- Joins two AA cells in series at the closed end of a toy's battery box.
- Datum: middle of the wall face it lies on. The cell axes are at x = -7.6 and 7.6.
- One cell meets it with its plus pip, at least 1.0 mm high. A plastic lip on the pip's outer side and the ledges below it stand 1.5 mm off the wall; a flat cell end must stop there without touching metal.
- The other cell presses through a coil spring, 5.5 outside and 4.5 inside, which is soldered on and must be centred.
- It slides down into grooves 0.5 deep and 23.8 apart, onto the ledges, 2.9 below the datum. A nib 3 wide, 3.0 above the datum, has to hold it, so it must bow past 0.5 mm.
- Up to 0.76 A at 3 V.
- 20,000 a year, fitted by hand.

The gap between lip and metal decides this part. The strip is 0.4 thick and carries a button 0.5 high, so its top is 0.9 off the wall and 0.6 behind the lips. A pip of 1.0 reaches it; a flat end doesn't.

At the other cell the same button centres the spring. Its foot is 3.4 across, inside the coil's 4.5. With a button at each end the link is symmetrical, so the spring can be soldered to either end.

I stamp it from brass C260, which conducts well, solders easily and is springy enough to bow past the nib. Nickel plating keeps the contact faces clean. The buttons are embossed and the outline blanked across the strip.

The plate is 23.6 x 5.8. It has 0.2 of play between the groove ends and 0.1 under the nib, so it sits without rattling much. Corners of 0.8 radius help it to find the grooves.

CAD program (FreeCAD, mm):

```python
"""Cell link."""

import FreeCAD as App
import Part
from FreeCAD import Vector

CELL_X = 7.6
STRIP = 0.4
CONTACT_W = 8.4
CONTACT_H = 5.8
CONTACT_R = 0.8
BUTTON_D, BUTTON_H = 2.4, 0.5  # embossed in each contact: it meets a cell's pip, or centres a spring
LINK_L = 2 * CELL_X + CONTACT_W


def contact(length, *buttons):
    """A plate on z = 0 with buttons embossed toward +Z."""
    plate = Part.makeBox(length, CONTACT_H, STRIP, Vector(-length / 2, -CONTACT_H / 2, 0))
    corners = [e for e in plate.Edges if e.BoundBox.ZLength > STRIP / 2]
    plate = plate.makeFillet(CONTACT_R, corners)

    def cones(z):
        return [
            Part.makeCone(BUTTON_D / 2 + BUTTON_H, BUTTON_D / 2, BUTTON_H, Vector(x, 0, z))
            for x in buttons
        ]

    plate = plate.multiFuse(cones(STRIP)).removeSplitter()
    for recess in cones(0):
        plate = plate.cut(recess)
    return plate


result = contact(LINK_L, -CELL_X, CELL_X)
Part.show(result)
```
